A small electric press on a bench pushes down into a workpiece holder. This part is the pedestal between the holder and the thick aluminium plate beneath it.

The press's reach puts the holder's underside 152 to 153 mm above the plate. That underside is a block 190 mm wide and 100 mm deep, centred under the ram; the holder above it is 200 mm wide. Two long M6 screws come down through the block at 80 mm right and 25 mm back of the centre, and at 80 mm left and 25 mm forward. The pedestal must come off the plate with the holder still screwed to it.

The ram pushes with 1,000 N, and 2,000 N at peak. We build 20 a year, for a dry hall.

Height is the one close dimension, and a stock size meets it in name: 152.4 mm square aluminium tube, laid on its side and sawn to length. Extruded tube of this size can be about 1 mm over or under, though, and the height allows only 0.6 mm over and 0.4 mm under. So measure each piece where the block will sit: put shim under one below 152 mm, and mill the top of one above 153 mm. The rest need no machining.

The wall is 5 mm. At the 2,000 N peak, suppose the block bears on its front and back edges, 21 mm inside the side walls. The top wall then bends with 1,000 N x 21 mm over 190 mm of length, about 27 MPa, which is low for 6063-T6.

The tube is 250 mm long, so it stands out past the holder at both ends. There, 108 mm from the middle, two 9 mm holes in the bottom wall take M8 screws into the plate. A 14 mm hole above each lets the 13 mm screw head through, just clear of the holder once its two side knobs are unscrewed. Two 6.6 mm holes in the top take the holder's screws, and the open ends give access to their nuts.

The model, in build123d:

```python
"""Fixture stand. The origin is the middle of its left end; z runs to the right along the tube, y up and x to the back."""

from build123d import *

X = Vector(1, 0, 0)
Y = Vector(0, 1, 0)
ORIGIN = (0, 0, 0)
CUT = Mode.SUBTRACT
SIDES = (-1, 1)
UPRIGHT = (Align.CENTER, Align.CENTER, Align.MIN)
CLEAR = {3: 3.4, 4: 4.5, 5: 5.5, 6: 6.6, 8: 9, 10: 11}
STAND = 152.4
STAND_L = 250
STAND_WALL = 5
STAND_SCREW_X = 108
NEST_SCREWS = [(s * 80, s * 25) for s in SIDES]


def facing(way, point=ORIGIN, x_dir=None):
    """A place at point with its z along way."""
    return Plane(origin=point, x_dir=x_dir or (Y if abs(way.X) > 0.9 else X), z_dir=way).location


def boss(d, way, length, *points, mode=Mode.ADD):
    with Locations(*[facing(way, p) for p in points]):
        Cylinder(d / 2, length, align=UPRIGHT, mode=mode)


def hole(d, way, depth, *points):
    boss(d, way, depth, *points, mode=CUT)


def rounded(w, h, r, plane=Plane.XY, at=(0, 0)):
    with BuildSketch(plane) as section:
        with Locations(at):
            RectangleRounded(w, h, r)
    return section.sketch


w = STAND
h = STAND
wall = STAND_WALL
length = STAND_L
holes = [(CLEAR[8], Y, [(0, -STAND / 2, STAND_L / 2 + s * STAND_SCREW_X) for s in SIDES]),
                                                    (14, -Y, [(0, STAND / 2, STAND_L / 2 + s * STAND_SCREW_X) for s in SIDES]),
                                                    (CLEAR[6], -Y, [(y, STAND / 2, STAND_L / 2 + x) for x, y in NEST_SCREWS])]

with BuildPart() as part:
    extrude(rounded(w, h, wall + 1), length)
    extrude(rounded(w - 2 * wall, h - 2 * wall, 1), length, mode=CUT)
    for d, way, points in holes:
        hole(d, way, wall, *points)

result = part.part
```
